In a carrier's steering drive, an intermediate gear turns on a fixed pin. Design that pin. Heights are from the mount plate's top face.

- Plate: a 16 mm seat, 6 mm deep, with an M8 thread through its floor.
- Gear: 20 mm high, its underside 6 mm above the plate.
- The gear's bronze bush has a 20 mm bore, which closes by 0.06 mm when it is pressed in.
- A 24 mm washer over the pin's end keeps the gear on, with about 0.3 mm of end play.
- Force: 3.0 kN sideways at the gear's mid-height at peak torque, half of that in steady use.
- Motion: back and forth, up to about 23 rpm, greased.
- Quantity: 40 a year.

The bush decides the running diameter. Its bore closes to 19.94 mm, so I turn the pin to 19.90 mm and keep 0.04 mm of play. A pin at the nominal 20 mm would not enter.

Below, a 15.98 mm spigot, 5 mm long, locates the pin in its seat without touching the floor. A collar, 25 mm across and 6 mm high, sets the gear's height and gives the pin a broad foot. The running length is 20.3 mm, so the washer clamps on the pin and leaves the gear its 0.3 mm.

An 8.5 mm bore lets one M8 screw hold pin and washer together. At the collar, 3.0 kN on a 10 mm lever is 30 Nm, or about 40 MPa in the hollow section. C45 bar carries that easily. The piece is turned and blackened, which hardly changes its fits.

The part in OpenSCAD (millimetres):

```openscad
// Idler pin.

$fn = 96;

BUSH_PRESS = 0.06;
RING_Z = 226;
RING_H = 22;
MOUNT_T = 15;
RING_RECESS = 3;
MOUNT_Z = RING_Z + RING_H - RING_RECESS;
MOUNT_TOP = MOUNT_Z + MOUNT_T;
GEAR_Z = 266;
GEAR_H = 20;
IDLER_PIN_D = 20;
IDLER_PIN_BORE = 8.5;
IDLER_SPIGOT = 16;
IDLER_SEAT = 6;

// The section of a turned piece from [diameter, z] corners; a third number chamfers the corner.
module half_section(corners) {
    n = len(corners);
    plain = [for (c = corners) [c[0] / 2, c[1]]];
    polygon([
        for (k = [0 : n - 1])
            each len(corners[k]) == 2
                ? [plain[k]]
                : [for (other = [plain[(k + n - 1) % n], plain[(k + 1) % n]])
                    plain[k] + (other - plain[k]) / norm(other - plain[k]) * corners[k][2]]
    ]);
}

collar = GEAR_Z - MOUNT_TOP;
spigot = IDLER_SPIGOT - 0.02;
d = IDLER_PIN_D - BUSH_PRESS - 0.04;  // the bush closes by its interference when it is pressed into the idler

rotate_extrude()
    half_section([
        [IDLER_PIN_BORE, 1 - IDLER_SEAT],
        [spigot, 1 - IDLER_SEAT, 0.6],
        [spigot, 0],
        [25, 0, 0.4],
        [25, collar, 0.4],
        [d, collar],
        [d, collar + GEAR_H + 0.3, 0.6],
        [IDLER_PIN_BORE, collar + GEAR_H + 0.3]
    ]);
```
